When our 8.9 kg drone meets a quay at 1.2 m/s, the lower right corner of its bow should take the knock. Needed: 300 a year.

Datum: x forward from the middle thruster's axis, w out from the centre plane, z up from the keel. The hull's surface is given; its side is flat at w 66.

- Rear neighbour ends at x 57.
- Hard side cover above: its edge runs from (x 57, z 54.4) through (126, 57.9) and (168, 78.4) to (184, 88.4), then at radius 45.4 round the lamp.
- The cover offers bosses with 2.4 pilot holes, facing inward, at (x, w, z) = (74, 55, 67), (108, 55, 67), (174, 55, 92).
- A 6 mm steel sleeve crosses the centre plane at x 91, z 16.
- Mirror twin: it meets this piece on the centre plane. Round the sleeve each of the two has 2 mm of room, up to the hard covers' frames.
- Lamp: axis z 82, housing ends at x 194.5, light leaves 51 across and spreads.

The drone also stands on this piece, on deck.

The knock is ½ x 8.9 x 1.2² = 6.4 J, and it should be absorbed without cracking. Injection-moulded TPU does that; the piece is a 3 mm skin along the hull's surface, with 0.4 gaps to the cover and the rear neighbour; its twin it touches.

On an upright quay, though, the skin alone would leave the knock to the hard rim round the camera: that reaches x 228, this skin only 224, and less at its corner. So a solid TPU pad above the lamp's cone stands out to x 240, 12 ahead of the rim, and makes the drone 12 longer. Its face is 14 high and reaches out to w 40. It hangs on the skin by a neck 3 thick and bears on the hard front cover, which has rigid foam behind it. From the side covers' thin ends, between the lamp and the front cover, it keeps 1.6 away. So thick a lump cools for minutes in its mould, which 300 a year allow; a sink mark does it no harm.

The TPU is of 80 Shore A, some 10 MPa stiff. The pad and its twin's, together 1060 mm² and on average 19 deep, then make a spring of 10 x 1060 / 19 = 560 N/mm. 6.4 J press it in by √(2 x 6400 / 560) = 4.8 mm, with 2.7 kN at the peak. That is 2.5 MPa, and the foam crushes at 7. The rim keeps 7 mm. The water in and around the flooded hull comes along and may double the energy: that makes 6.8 mm, 3.8 kN and 3.6 MPa, and the rim keeps 5. But the rear thrusters push at z 177, above the pad, and tip the camera toward the quay. A knock at 1.2 m/s against an upright plate must still show that the rim stays clear. If the thrusters push on afterwards, it doesn't. The rim's top is 170 above the pad's upper edge, so it touches once the drone has tipped by 12 / 170 = 0.07, or 4°. The drone's weight, 24 below its buoyancy, resists that with only 87 x 24 x 0.07 = 150 N mm, and 5 N of thrust, 29 above that edge, overcome it. The rim then leans on the quay with about a sixth of the thrust; that is a push, not a knock.

Turned by 30°, the drone lands on the pad's outer end alone. That leads the hard cover beside the camera by only about 6, and on so small a contact it gives more, so the cover still takes part of such a knock. This piece can't cure that; whether the cover gets a soft edge there is for the lead engineer to choose.

So soft a skin would peel away if held at one end. Three tabs, 3 mm thick, therefore reach up behind the cover's edge to its bosses and are screwed on from inside. On the centre plane a 2 mm ear with a 6.3 hole hangs on the steel sleeve and holds the keel edge.

A thin fin runs along the side and stands out to w 74.5, 8.5 beyond the flat hull, so it shields the hull from a ledge at that height. Along an upright wall the rear thrusters' ducts touch first: they stand out to w 128.5.

Round the lamp the skin turns inward as a cone, from 52 across at x 198 to a wide mouth at the bow, and leaves the beam free. A cross rib under the keel at x 80 gives a level foot 30 wide.

The model, in CadQuery:

```python
"""Starboard bow bumper."""

import math
import cadquery as cq

LAMP_Z = 82
HALF_BEAM = 66
WALL = 3
SEAM = 0.4  # between two covers
DRAFT = 1
RIBS = [
    (-256, 297, -49, 283, 32, 46, 56), (-254, 333, -47, 289, 25, 48, 55), (-224, 332, -44, 295, 25, 58, 56), (-172, 341, -35, 299, 29, 68, 56),
    (-107, 343, -20, 302, 31, 71, 56), (-49, 344, 0, 303, 31, 72, 56), (12, 342, 30, 303, 32, 73, 55), (66, 341, 70, 303, 33, 76, 56),
    (113, 338, 110, 298, 33, 78, 57), (156, 333, 138, 292, 32, 76, 59), (190, 327, 157, 283, 30, 71, 60), (218, 322, 165, 276, 27, 63, 59),
    (249, 317, 169, 270, 30, 65, 57), (268, 285, 173, 266, 37, 78, 59), (267, 246, 177, 262, 37, 80, 56), (252, 218, 182, 257, 30, 67, 49),
    (228, 211, 188, 247, 25, 57, 46), (222, 211, 191, 232, 30, 60, 48), (223, 197, 191, 206, 34, 58, 49), (222, 164, 191, 172, 35, 51, 51),
    (225, 129, 191, 134, 33, 46, 55), (224, 95, 188, 102, 31, 46, 61), (222, 59, 175, 76, 32, 53, 65), (210, 32, 156, 60, 36, 64, 63),
    (176, 15, 129, 48, 41, 74, 62), (135, 6, 101, 43, 42, 74, 62), (84, 1, 66, 44, 41, 78, 61), (31, 0, 25, 45, 40, 81, 62),
    (-27, 0, -12, 47, 39, 84, 65), (-88, 0, -38, 50, 39, 81, 66), (-146, 3, -53, 54, 37, 74, 66), (-198, 6, -59, 57, 35, 63, 63),
    (-245, 14, -62, 59, 36, 57, 60), (-254, 45, -63, 62, 39, 59, 58), (-247, 77, -62, 66, 36, 59, 58), (-208, 101, -59, 72, 30, 59, 60),
    (-154, 110, -52, 79, 28, 68, 62), (-109, 115, -42, 89, 31, 80, 62), (-64, 123, -27, 105, 32, 80, 59), (-64, 128, -14, 130, 30, 72, 58),
    (-64, 159, -11, 160, 31, 71, 62), (-65, 193, -11, 192, 32, 71, 62), (-64, 219, -12, 220, 32, 69, 59), (-68, 221, -22, 244, 32, 68, 60),
    (-112, 230, -32, 259, 28, 60, 62), (-159, 234, -40, 267, 23, 44, 63), (-207, 245, -45, 273, 22, 34, 61), (-242, 262, -47, 278, 28, 37, 58),
]
BOW_FIN = [(58.5, 42, 62), (64, 42, 70), (80, 42, 74), (110, 43, 74.5), (140, 46, 71), (165, 51, 62), (188, 57, 43)]
FIN_EDGE, FIN_UP, FIN_DOWN = 2, 11, 5  # edge thickness; slopes of the top and the underside, degrees
FORK_FORE = 57
BUMPER_Z = 54
BOW_BUMPER_EDGE = [(FORK_FORE, BUMPER_Z), (92, 54), (126, 57.5), (150, 65), (168, 78), (177, 86.5), (184, 88)]
LAMP_SEAM_R, LAMP_FLARE_X, LAMP_FLARE_R = 45, 198, 26
BOW_PAD = [(206, 114), (224, 114), (240, 134), (240, 148), (206, 154)]  # x, z of its outline; the camera's hard rim reaches x 228
BOW_PAD_W, BOW_PAD_PLAY = 40, 1.6  # w of its outer end; room before the side covers' thin ends
KEEL_SCREW = (91, 16)
KEEL_EAR = (5.2, 2)
LIMITERS = {3: (3.2, 4.5, 7, 0.6), 4: (4.3, 6, 9, 0.8)}  # steel sleeves that take a screw's preload off the plastic: bore, outside, flange and its thickness
SOLE_X, SOLE_W = (-49, 80), 30  # the two cross ribs that it stands on, on the chassis and on the bow bumpers
EAR_Z = 67
EAR_SHELF = (21, 17.5)
BOW_EARS = [(74, 55, EAR_Z), (108, 55, EAR_Z), (174, 55, 92)]  # x, w, z of the screws that hold the bumpers
TAP_CLEAR = 3.3
Y = cq.Vector(0, 1, 0)


def tan(degrees):
    return math.tan(math.radians(degrees))


def rod(x, r, length):
    """A pin along the lamp's axis."""
    return cq.Workplane("YZ", origin=(x, 0, LAMP_Z)).circle(r).extrude(length)


def peg(x, z, length, d):
    """A pin from the middle of the hull out to starboard."""
    return cq.Workplane("XZ").center(x, z).circle(d / 2).extrude(length)


def block(xs, ys, zs):
    low = tuple(min(v) for v in (xs, ys, zs))
    size = [abs(b - a) for a, b in (xs, ys, zs)]
    return cq.Workplane("XY").box(*size, centered=False).translate(low)


def at_x(x):
    """A plane across the drone, on which places are (y, z)."""
    return cq.Plane.named("YZ", (x, 0, 0))


def at_w(w):
    """A plane along the drone, on which places are (x, z)."""
    return cq.Plane.named("XZ", (0, -w, 0))


def loop(plane, *points):
    """A closed wire of straight lines."""
    return cq.Wire.makePolygon([plane.toWorldCoords(p) for p in points], close=True)


def loft(rims, ruled=True):
    return cq.Workplane(obj=cq.Solid.makeLoft(rims, ruled))


def rib_net(inset):
    """Four control points for each rib, moved in by inset."""
    net = []
    for px, pz, qx, qz, straight, full, shoulder in RIBS:
        p, q = cq.Vector(px, 0, pz), cq.Vector(qx, 0, qz)
        net.append([p, p + (q - p).normalized() * (straight * tan(2)) - Y * straight, q + (p - q) * (full / 100) - Y * shoulder, q - Y * HALF_BEAM])
    moved = []
    for before, rib, after in zip(net[-1:] + net, net, net[1:] + net[:1]):
        row = []
        for k, point in enumerate(rib):
            run = (after[k] - point).normalized() + (point - before[k]).normalized()
            legs = [-Y] + [b - a for a, b in zip(rib, rib[1:])]
            inward = [run.cross(leg).normalized() for leg in legs] + [Y]
            a, b = inward[k], inward[k + 1 if k else 0]
            row.append(point + (a + b) * (inset / (1 + a.dot(b))))
        moved.append(row)
    return moved


def skin_patch(a, b, c, d, steps=8):
    """The skin between ribs b and c, lofted through curves that blend the four ribs as a cubic B-spline."""
    curves = []
    for i in range(steps + 1):
        t = i / steps
        ka, kb, kc, kd = (1 - t) ** 3 / 6, (3 * t**3 - 6 * t**2 + 4) / 6, (1 + 3 * t + 3 * t**2 - 3 * t**3) / 6, t**3 / 6
        poles = [p * ka + q * kb + r * kc + s * kd for p, q, r, s in zip(a, b, c, d)]
        curves.append(cq.Wire.assembleEdges([cq.Edge.makeBezier(poles)]))
    return cq.Solid.makeLoft(curves).Faces()[0]


def hull(inset=0):
    """The starboard half of the hull as a solid; with inset, the same that much under the skin."""
    net = rib_net(inset)
    faces = [skin_patch(*ribs) for ribs in zip(net[-1:] + net, net, net[1:] + net[:1], net[2:] + net[:2])]
    caps = []
    for pick in (max, min):
        rim = [pick(face.Edges(), key=lambda e: e.Center().y) for face in faces]
        caps.append(cq.Face.makeFromWires(cq.Wire.assembleEdges(rim)))
    return cq.Workplane(obj=cq.Solid.makeSolid(cq.Shell.makeShell(faces + caps)))


skin = hull()
mid_wall = hull(WALL / 2)  # bosses and ribs end in the middle of the wall
cavity = hull(WALL)


def fin(rows, edge=FIN_EDGE):
    """A thin blade that stands straight out from the side; its root is buried in the hull."""
    rims = []
    for x, z, w in rows:
        root, top, under = min(22, w - 6), z + edge / 2, z - edge / 2
        rims.append(loop(at_x(x), (-w, under), (-w, top), (root - w, top + root * tan(FIN_UP)), (root - w, under - root * tan(FIN_DOWN))))
    return loft(rims, ruled=False)


def bow_bumper_zone():
    side = (
        cq.Workplane("XZ", origin=(0, 1, 0))
        .moveTo(FORK_FORE, -5)
        .lineTo(FORK_FORE, BUMPER_Z)
        .spline(BOW_BUMPER_EDGE[1:], includeCurrent=True)
        .lineTo(240, 80)
        .lineTo(240, -5)
        .close()
        .extrude(91)
    )
    return side.union(rod(LAMP_FLARE_X - 5, LAMP_SEAM_R, 60))


def drafted(points, w0, w1, shrink):
    """An outline in the side view whose corners each move by their (dx, dz) in shrink between w0 and w1."""
    return loft([loop(at_w(w0), *points), loop(at_w(w1), *[(x + dx, z + dz) for (x, z), (dx, dz) in zip(points, shrink)])])


def web(x0, x1, z0, z1, w0, w1, draft=0.6):
    """A rectangular rib that narrows from w0 to w1."""
    d = abs(w1 - w0) * tan(draft)
    return drafted([(x0, z0), (x1, z0), (x1, z1), (x0, z1)], w0, w1, [(d, d), (-d, d), (-d, -d), (d, -d)])


def ear(x, w, z):
    """The bumper's tab, which reaches up behind the cover, and the shelf that carries it."""
    under, top = (z - drop for drop in EAR_SHELF)
    g = (70 - w + WALL) * tan(DRAFT)
    shelf = drafted([(x - 5, under), (x + 5, under), (x + 5, top), (x - 5, top)], w - WALL, 70, [(-g, -g), (g, -g), (g, g), (-g, g)])
    tab = block((x - 5, x + 5), (WALL - w, -w), (under + 0.5, z + 5)).cut(peg(x, z, 70, TAP_CLEAR))
    return shelf.intersect(mid_wall).union(tab)


def sole(x):
    """A cross rib under the rounded keel."""
    rib = (
        cq.Workplane("YZ", origin=(x - 2, 0, 0))
        .polyline([(0, SOLE_W * tan(0.7)), (-SOLE_W, 0), (-SOLE_W - 6, 12), (0, 12)])
        .close()
        .extrude(4)
    )
    return rib.intersect(web(x - 1.7, x + 1.7, -2, 14, 0, SOLE_W + 10)).cut(mid_wall)


def lamp_flare(inset):
    """The cone that opens from the lamp window; with inset, its back."""
    throat = cq.Workplane("YZ", origin=(LAMP_FLARE_X - inset, 0, LAMP_Z)).circle(LAMP_FLARE_R + 0.7 * inset).val()
    mouth = cq.Workplane("YZ", origin=(256, 0, LAMP_Z - 36)).ellipse(104 + 2.3 * inset, 94 + 1.7 * inset).val()  # beyond the pad, whose underside it shapes
    return loft([throat, mouth])


def bow_pad():
    """It takes the knock ahead of the camera's rim and bears on the front cover; a neck under the side covers' ends ties it to the skin."""
    d = BOW_PAD_W * tan(DRAFT)
    front = skin.translate((SEAM, 0, 0)).intersect(block((190, 250), (1, -90), (130, 170)))
    side = skin.translate((BOW_PAD_PLAY, 0, 0)).intersect(block((190, 250), (1, -90), (100, 134)))
    neck = rod(180, LAMP_SEAM_R - SEAM, 80)
    pad = drafted(BOW_PAD, 0, BOW_PAD_W, [(0, d), (0, d), (-d, d), (-d, -d), (0, -d)])
    return pad.cut(front).cut(side.cut(neck))


def keel_ear():
    """It stands on the bumper's seam, and the keel screw's sleeve passes through it."""
    r, thick = KEEL_EAR
    x, z = KEEL_SCREW
    taper = (
        cq.Workplane("YZ", origin=(80, 0, 0))
        .polyline([(0, 0), (-thick - 0.08, 0), (-thick - 0.08 + 2 * z * tan(0.6), 2 * z), (0, 2 * z)])
        .close()
        .extrude(30)
    )
    # round the keel screw and straight down from it
    lug = (
        cq.Workplane("XZ")
        .moveTo(x + r, z)
        .threePointArc((x, z + r), (x - r, z))
        .lineTo(x - r, z - 20)
        .lineTo(x + r, z - 20)
        .close()
        .extrude(thick + 1)
    )
    return lug.intersect(taper).cut(peg(x, z, 5, LIMITERS[4][1] + 0.3)).intersect(mid_wall)


bumper = (
    skin.intersect(bow_bumper_zone())
    .union(fin(BOW_FIN))
    .union(bow_pad())
    .cut(cavity.cut(lamp_flare(WALL)))
    .cut(lamp_flare(0))
    .cut(rod(LAMP_FLARE_X - 5, LAMP_FLARE_R - 0.1, 6))
    .cut(block((0, FORK_FORE + SEAM), (1, -90), (-5, 90)))
    .union(sole(SOLE_X[1]))
)
for place in BOW_EARS:
    bumper = bumper.union(ear(*place))

result = bumper.union(keel_ear())
```
